- Each of two sheet-metal side frames stands on a deck by a bent foot flange. This part spreads the screws' clamping force over that flange.
- Flange: aluminium, 2 mm thick, 169 mm long. It is flat from 4 to 28 mm outboard of the frame's inner face; the bend lies inside 4 mm.
- Screws: two M6 with 10 mm heads, 125 mm apart, 21 and 23 mm from the flange's ends and 17 mm outboard of the frame's inner face.
- A person pushing on the tower lifts the foot with up to 340 N at one screw.
- Nothing stands in the way above the flange or outboard of it.
- Needed: 400 a year, two per robot.

With screws alone, the flange would bend between its bend at 4 mm and the edge of the screw head at 12 mm. The lift comes down the middle of the frame's upright sheet, at 1 mm, so its lever to the head is 11 mm, which with 340 N loads 2 mm aluminium heavily. A stiff bar that starts close to the bend, at 5 mm, cuts the lever to 4 mm.

The bar is 24 mm wide and centred on the screws, so its inner edge lies at 5 mm, 1 mm clear of the bend. It is 165 mm long, nearly the whole flange, with 20 mm beyond each screw.

Steel 4 mm thick is twice the flange's thickness and about three times as stiff a material, so the bar stays flat while the flange is pressed down.

It is a plain laser-cut blank with two 6.6 mm holes and 3 mm corners, powder coated.

The model, in build123d:

```python
"""Foot bar. It clamps a side frame's foot to within 1 mm of the bend.

The origin lies on the bar's underside, midway between the screws and 17 mm outboard of the frame's inner face; y runs along the flange.
"""

from build123d import *

FRAME_FOOT_YS = (70, 195)
FOOT_BAR_W, FOOT_BAR_T, FOOT_BAR_END = 24, 4, 20
CLEAR = {3: 3.4, 4: 4.5, 5: 5.5, 6: 6.6, 8: 9, 10: 10.5}

pitch = FRAME_FOOT_YS[1] - FRAME_FOOT_YS[0]
with BuildPart() as bar:
    with BuildSketch():
        RectangleRounded(FOOT_BAR_W, pitch + 2 * FOOT_BAR_END, 3)
        with GridLocations(0, pitch, 1, 2):
            Circle(CLEAR[6] / 2, mode=Mode.SUBTRACT)
    extrude(amount=FOOT_BAR_T)

result = bar.part
```
